Please design the ring that keeps a clear dome on the end of an underwater housing and also holds up the vehicle's skid plate. One design must serve bow and stern, so 400 a year.

Datum is the dome's axis. The dome is 86 mm across and passes through the ring; its flange, 90 mm across, is what the ring presses on. Two M4 tie rods run past at 51 mm radius, one 30° above the horizontal and the other diametrically opposite. Each pulls with about 375 N. The skid plate ends against the ring's inner face, with two M4 screws 55 mm below the axis and 9 mm either side of centre. It can bring 320 N upward and 250 N fore and aft. At the stern a strap passes underneath, 61 mm below the axis.

Salt water and deck knocks.

Every feature can lie in one flat outline, so I cut it by laser from 5 mm 6061-T6 plate and anodise it black. No bend and no second set-up is needed.

The bore is 86.5 mm, which clears the dome by 0.25 mm all round and leaves a 1.75 mm wide bearing on the flange. Outside, the ring is 96 mm.

Two lugs of 6 mm radius reach out to the rods and flare into the rim. A rod pulls 6 mm outside the flange's edge: 375 x 6 / (12 x 5² / 6) = 45 MPa at most.

A tab 38 mm wide runs down to 60 mm below the axis, 1 mm short of the strap. With 250 N acting 10 mm below the flange it sees 250 x 10 / (38 x 5² / 6) = 16 MPa. All four holes are 4.5 mm, so rods and screws pass with play and nothing needs reaming.

CAD program (CadQuery, mm):

```python
"""Dome ring."""

import math
import cadquery as cq

axis_z = 92  # height of the dome's axis above the ground; the outline is drawn about this axis, y up
ring_d, ring_bore, ring_t = 96, 86.5, 5
rod_circle = 51
rod_angle = 30
lug_r = 6
lug_flank = 35
tab_w, tab_screw_x, tab_corner = 38, 9, 5
m4_hole = 4.5
skid_plate_z = 37

tab_l = axis_z - skid_plate_z + 5
sin, cos = math.sin(math.radians(lug_flank)), math.cos(math.radians(lug_flank))

lug = (
    cq.Workplane("XY", origin=(rod_circle, 0, 0))
    .circle(lug_r)
    .extrude(ring_t)
    .polyline([
        (lug_r * sin, -lug_r * cos),
        (lug_r * sin, lug_r * cos),
        (lug_r * sin - 16 * cos, lug_r * cos + 16 * sin),
        (lug_r * sin - 16 * cos, -lug_r * cos - 16 * sin),
    ])
    .close()
    .extrude(ring_t)
)

tab = (
    cq.Workplane("XY")
    .center(0, -tab_l / 2)
    .rect(tab_w, tab_l)
    .extrude(ring_t)
    .edges("|Z")
    .edges("<Y")
    .fillet(tab_corner)
)

bore = cq.Workplane("XY").circle(ring_bore / 2).extrude(ring_t)

ring = (
    cq.Workplane("XY")
    .circle(ring_d / 2)
    .extrude(ring_t)
    .union(lug.rotate((0, 0, 0), (0, 0, 1), rod_angle))
    .union(lug.rotate((0, 0, 0), (0, 0, 1), rod_angle + 180))
    .union(tab)
    .cut(bore)
    .polarArray(rod_circle, rod_angle, 360, 2)
    .circle(m4_hole / 2)
    .cutBlind(ring_t)
    .pushPoints([(x, skid_plate_z - axis_z) for x in (-tab_screw_x, tab_screw_x)])
    .circle(m4_hole / 2)
    .cutBlind(ring_t)
)

result = ring
```
